Design the deck of a small indoor walking robot, which closes the body and carries 200 g of the user's equipment. From its centre, with x forward, it rests on five M3 posts at 42.3 mm radius (0° and every 72°), holds a 15 × 10.5 mm snap-in rocker switch (cut-out 13.7 × 8.5 mm) in the middle, and carries a micro servo with its vertical axis at x = 73.5 mm: case 22.8 × 12 mm, reaching 6.3 mm forward of the axis, screws 27.8 mm apart in rows 3.2 mm to each side, a lead at the front end, and a 50 g sensor on top. The battery's two lithium cells, 18.6 mm thick and 67.5 mm long, lie across the body at x = ±17 mm, 0.7 mm below the deck, with foam pads between; their protection circuit stands 1 mm below it at x = −30 mm, and their minus wire passes 3.6 mm below it at x = −13, y = −39 mm. Five leg brackets of 12.5 mm radius turn with their tops level with the deck's underside, and screw heads 1.6 mm higher, about axes at 78 mm radius, at −36° and every 72° on; 50 decks are needed a year.

The leg brackets' screw heads turn at deck height, so the outline has to keep away from them. I take a 100 mm disc and cut a flat toward each leg, 46 mm from the centre. A bracket's inner edge is at 78 − 12.5 = 65.5 mm, which leaves 19.5 mm; the tongue's edge comes a little closer, 18 mm from the two brackets beside it. The full radius stays where the posts are, so their holes keep enough edge.

The servo sits beyond the disc on a tongue that tapers to a 12 mm end radius and runs into the flats on either side through 30 mm fillets. Its window has 0.25 mm of play, and a notch in front lets the servo drop in with its lead folded along the case. The screw holes run into the window as slots.

Everything is a flat cut-out, so the part is laser-cut from 2 mm 6061-T6 and tumbled. Five spare 2.6 mm holes toward the legs can take small screws for equipment. Screw and nut must end within 3 mm of the deck's underside, because the cells' minus wire runs 3.6 mm below the hole at −108°. There are also ten radial slots, 14 × 2.6 mm. They lie over the cells, so no screw or tie may go through them: a screw there could pierce a cell and set it on fire.

CAD program (FreeCAD, mm):

```python
"""Top plate."""

import math
import FreeCAD as App
import Part
from FreeCAD import Vector

LEGS = ("front", "right", "rear right", "rear left", "left")
LEG_STEP = 360 / len(LEGS)
LEG_ANGLES = [LEG_STEP * (k - 0.5) for k in range(len(LEGS))]  # from the tongue
POST_ANGLES = [LEG_STEP * k for k in range(len(LEGS))]
PLATE_T = 2
M3_CLEAR = 3.4
WINDOW_PLAY = 0.25
BODY_POST_RADIUS = 42.3
TOP_R, TOP_FLAT, TOP_CORNER = 50, 46, 12
TONGUE_END, TONGUE_R, TONGUE_TAPER, TONGUE_FILLET = 86.5, 12, 12, 30
SLOT_FROM, SLOT_TO, SLOT_W, SLOTS = 19.3, 33.3, 2.6, 10
SPARE_HOLE = 2.6
PAN_X = 73.5
PAN_L, PAN_W, PAN_NOSE = 22.8, 12, 6.3
PAN_PITCH = 27.8
PAN_SIDE_HOLES = 3.2
PAN_MID = PAN_NOSE - PAN_L / 2
PAN_LEAD_NOTCH = (2.4, 6.4)  # reach and width: it lets the lead pass, folded along the case
PAN_SCREW_HOLE = 2.2
SWITCH_CUT = (13.7, 8.5)
CUT_Z, CUT_H = -1, PLATE_T + 2  # cutters stand out on both sides of the plate


def polar(radius, angle):
    return radius * math.cos(math.radians(angle)), radius * math.sin(math.radians(angle))


def finger(end, radius, taper):
    """An arm along +x from the centre, narrowing by taper a side to a round end."""
    centre = end - radius
    dx, half = polar(radius, 90 - taper)
    root = half + (centre + dx) * math.tan(math.radians(taper))
    top, bottom = Vector(centre + dx, half, 0), Vector(centre + dx, -half, 0)
    sides = Part.makePolygon([top, Vector(0, root, 0), Vector(0, -root, 0), bottom])
    tip = Part.Arc(bottom, Vector(end, 0, 0), top).toShape()
    return Part.Face(Part.Wire(sides.Edges + [tip]))


def window(x, y, length, width):
    """Cutter of a rectangular opening centred on x, y."""
    return Part.makeBox(length, width, CUT_H, Vector(x - length / 2, y - width / 2, CUT_Z))


def hole(x, y, diameter):
    return Part.makeCylinder(diameter / 2, CUT_H, Vector(x, y, CUT_Z))


def slot(x, y, pitch, width):
    """Cutter of a round-ended slot along x, pitch between the centres of its ends."""
    x1, x2, r = x - pitch / 2, x + pitch / 2, width / 2
    a, b = Vector(x1, y - r, CUT_Z), Vector(x2, y - r, CUT_Z)
    c, d = Vector(x2, y + r, CUT_Z), Vector(x1, y + r, CUT_Z)
    outline = Part.Wire([
        Part.LineSegment(a, b).toShape(),
        Part.Arc(b, Vector(x2 + r, y, CUT_Z), c).toShape(),
        Part.LineSegment(c, d).toShape(),
        Part.Arc(d, Vector(x1 - r, y, CUT_Z), a).toShape(),
    ])
    return Part.Face(outline).extrude(Vector(0, 0, CUT_H))


def upright_edges(shape):
    return [e for e in shape.Edges if e.BoundBox.ZLength > PLATE_T / 2]


BODY_POSTS = [polar(BODY_POST_RADIUS, a) for a in POST_ANGLES]


def top_plate():
    tongue = finger(TONGUE_END, TONGUE_R, TONGUE_TAPER).extrude(Vector(0, 0, PLATE_T))
    corner_r = TOP_FLAT / math.cos(math.pi / len(LEGS))
    corners = [Vector(*polar(corner_r, a), 0) for a in POST_ANGLES]
    flats = Part.Face(Part.makePolygon(corners + corners[:1]))  # a flat toward each leg
    plate = Part.makeCylinder(TOP_R, PLATE_T).common(flats.extrude(Vector(0, 0, PLATE_T)))
    plate = plate.fuse(tongue).removeSplitter()
    plate = plate.makeFillet(TOP_CORNER, [
        e for e in upright_edges(plate)
        if abs(math.hypot(e.CenterOfMass.x, e.CenterOfMass.y) - TOP_R) < 0.01
    ])
    plate = plate.makeFillet(TONGUE_FILLET, [
        e for e in upright_edges(plate)
        if TOP_FLAT - TONGUE_R / 2 < e.CenterOfMass.x < TOP_FLAT
    ])

    cuts = []
    for k in range(SLOTS):
        spoke = window((SLOT_FROM + SLOT_TO) / 2, 0, SLOT_TO - SLOT_FROM, SLOT_W)
        cuts.append(spoke.rotated(Vector(0, 0, 0), Vector(0, 0, 1), k * 360 / SLOTS))
    for x, y in BODY_POSTS:
        cuts.append(hole(x, y, M3_CLEAR))
    for a in LEG_ANGLES:
        cuts.append(hole(*polar(BODY_POST_RADIUS, a), SPARE_HOLE))
    cuts.append(window(0, 0, *SWITCH_CUT))  # cut-out of a 15 x 10.5 snap-in rocker switch
    plate = plate.cut(cuts)

    # window and screws of a micro servo
    pan = window(PAN_X + PAN_MID, 0, PAN_L + 2 * WINDOW_PLAY, PAN_W + 2 * WINDOW_PLAY)
    plate = plate.cut(pan)
    for y in (-PAN_SIDE_HOLES, PAN_SIDE_HOLES):
        plate = plate.cut(slot(PAN_X + PAN_MID, y, PAN_PITCH, PAN_SCREW_HOLE))
    return plate.cut(window(PAN_X + PAN_NOSE, 0, 2 * PAN_LEAD_NOTCH[0], PAN_LEAD_NOTCH[1]))


result = top_plate()
Part.show(result)
```
